In a servo's gear train this wheel turns over a fixed plastic tower that holds its axle. Heights are from the servo's underside.
- Driving pinion: module 0.3, 10 teeth, 20° pressure angle, profile shift +0.4, axis 9.0 mm away, teeth from 27.6 to 30.1 mm. Ratio 5:1.
- It carries a steel pinion on the same axis: press seat 3.82 mm across, from 31.1 to 32.9 mm, with a shoulder above.
- Tower: 6.6 mm across, with a bush in it that ends at 31.0 mm.
- Another wheel turns below, up to 27.6 mm. Above 30.2 mm a neighbouring gear leaves a radius of 5.2 mm, and above 34 mm there is no room.
- 0.17 N·m at stall, up to 910 rpm, greased.
- 20,000 a year.

The teeth must lie low, beside the tower, and the pinion's seat above it. So the wheel is a bell: a thin toothed rim with a hollow hub.

- The hollow is 7.4 mm across and 3.0 mm deep, which clears the tower by 0.4 mm all round.
- The hub is 10 mm across. That leaves 1.3 mm of wall, and 0.2 mm to the neighbouring gear.
- The hub's roof gives the pinion a seat 1.8 mm long, bored to 3.80 mm for 0.02 mm of press.

The rim has 50 teeth over 1.6 mm, with a shift of −0.4 to keep the 9.0 mm centres. At 22.7 N the teeth bend at about 120 MPa.

It is turned from 42CrMo4 and hollowed from the back. The hob passes the hub freely, because the tooth root is 14.0 mm across. After hardening, the pinion's bore is ground, since the press fit depends on it.

The model, in build123d:

```python
"""Second wheel."""

from collections import namedtuple
from math import acos, cos, pi, radians, sin, tan
from build123d import *

Gear = namedtuple("Gear", "module teeth shift bottom top")
WHEEL_2, PINION_2 = Gear(0.3, 50, -0.4, 28.1, 29.7), Gear(0.3, 12, 0.3, 31.1, 35.9)
PRESSURE_ANGLE, BACKLASH = 20, 0.015  # backlash comes off each tooth
SPIGOT_2 = 3.8
HUB_D, HUB_TOP, HUB_CHAMFER, HUB_FILLET = 10, 32.9, 0.4, 0.2
BELL_D = 7.4  # the hub is hollow over the tower
LEAD_IN = 0.15


def level(z):
    return Plane.XY.offset(z)


def turned(profile):
    """A solid of revolution about z, from (radius, z) corners."""
    with BuildPart(mode=Mode.PRIVATE) as body:
        with BuildSketch(Plane.XZ):
            Polygon(*profile, align=None)
        revolve(axis=Axis.Z)
    return body.part


def tip_d(gear):
    return round(gear.module * (gear.teeth + 2 + 2 * gear.shift), 2)


def tooth_gaps(gear):
    """What the hob takes away: the involute gaps between a gear's teeth."""
    pitch_r, angle = gear.module * gear.teeth / 2, radians(PRESSURE_ANGLE)
    base_r, root_r = pitch_r * cos(angle), pitch_r + gear.module * (gear.shift - 1.25)
    thickness = gear.module * (pi / 2 + 2 * gear.shift * tan(angle)) - BACKLASH

    def flank_point(r, side):
        pressure = acos(min(base_r / r, 1))
        half_gap = pi / gear.teeth - thickness / (2 * pitch_r) - tan(angle) + angle + tan(pressure) - pressure
        return r * cos(half_gap), side * r * sin(half_gap)

    start_r, end_r = max(base_r, root_r), tip_d(gear) / 2 + 0.02
    radii = [start_r + (end_r - start_r) * (k / 4) ** 1.5 for k in range(5)]
    with BuildSketch(mode=Mode.PRIVATE) as gap:
        with BuildLine():
            for side in (-1, 1):
                Spline([flank_point(r, side) for r in radii])
                if root_r < base_r:
                    Line(flank_point(root_r, side), flank_point(base_r, side))
            ThreePointArc(flank_point(root_r, -1), (root_r, 0), flank_point(root_r, 1))
            Polyline(flank_point(end_r, -1), (end_r + 0.1, 0), flank_point(end_r, 1))
        make_face()
    with BuildPart(mode=Mode.PRIVATE) as gaps:
        with BuildSketch(level(gear.bottom)):
            with PolarLocations(0, gear.teeth, start_angle=180 / gear.teeth):
                add(gap.sketch)
        extrude(amount=gear.top - gear.bottom)
    return gaps.part


def circle_at(shape, r, z):
    return [edge for edge in shape.edges().filter_by(GeomType.CIRCLE) if abs(edge.radius - r) + abs(edge.arc_center.Z - z) < 1e-6]


def toothed(profile, gear, hub=None):
    with BuildPart() as part:
        add(turned(profile))
        if hub:
            fillet(circle_at(part, hub, gear.top), HUB_FILLET)
        add(tooth_gaps(gear), mode=Mode.SUBTRACT)
    return part.part


bell, hub, bore, tip, c = BELL_D / 2, HUB_D / 2, SPIGOT_2 / 2, tip_d(WHEEL_2) / 2, LEAD_IN

result = toothed([(bell, WHEEL_2.bottom), (tip, WHEEL_2.bottom), (tip, WHEEL_2.top), (hub, WHEEL_2.top), (hub, HUB_TOP - HUB_CHAMFER),
                (hub - HUB_CHAMFER, HUB_TOP), (bore + c, HUB_TOP), (bore, HUB_TOP - c), (bore, PINION_2.bottom), (bell, PINION_2.bottom)], WHEEL_2, hub)
```
